A hydraulic pusher drives a sled that runs between an upper and a lower guide. Two upright side walls tie the sled's floor to its roof; this is one of them. Datum: the cross pin that joins the cylinder's rod to the sled.

- Floor's upper face 209.2 mm below the pin; roof's underside 334.9 mm above it.
- The push plate's rear face is 85 mm ahead. Floor and roof end 274.2 mm behind.
- The pin, 103 mm long with a 50 mm head, is fitted and removed sideways through this wall.
- The push of 196 kN may act 125 mm off the pin's height. Guide pads 320 mm apart along the sled take the moment.
- Eight a year.

Off-centre pushing makes 196 × 0.125 = 24.5 kN m. Pads 320 mm apart answer with 77 kN, up at one end of the sled and down at the other, and the side walls carry this as shear.

Each wall is a rectangle of 19.05 mm S355, laser-cut, 359 mm long and 544 mm high. It fills the space between floor, roof and push plate, so it is welded to all three and squares the sled up.

The pin lies behind the wall, so a 110 mm hole is centred on it. The 50 mm head passes with 30 mm all round for fingers and a tool. At that hole, 434 mm of height remains: 38.5 kN / (434 × 19.05) is about 5 MPa. The hole therefore costs no strength that matters, and needs no rim.

The model, in CadQuery:

```python
"""Sled cheek. About the pin of the rod's eye, which is drawn through its hand hole."""

import cadquery as cq

T13 = 12.7
T19 = 19.05
T25 = 25.4
T38 = 38.1
T51 = 50.8
LINER_T = T13
LOWER_TOP = 1160
UPPER_Z = 1795
PIN_H = 85
PUSHER_Z = 1420
SLED = (300, 410)
SLED_PLAY = 2
SLED_ZS = (LOWER_TOP + LINER_T + T38, UPPER_Z - SLED_PLAY - LINER_T - T25)

result = (
    cq.Workplane("XY")
    .moveTo(PIN_H + T51 - SLED[1], SLED_ZS[0] - PUSHER_Z)
    .rect(SLED[1] - T51, SLED_ZS[1] - SLED_ZS[0], centered=False)
    .moveTo(0, 0)
    .circle(55)
    .extrude(T19 / 2, both=True)
)
```
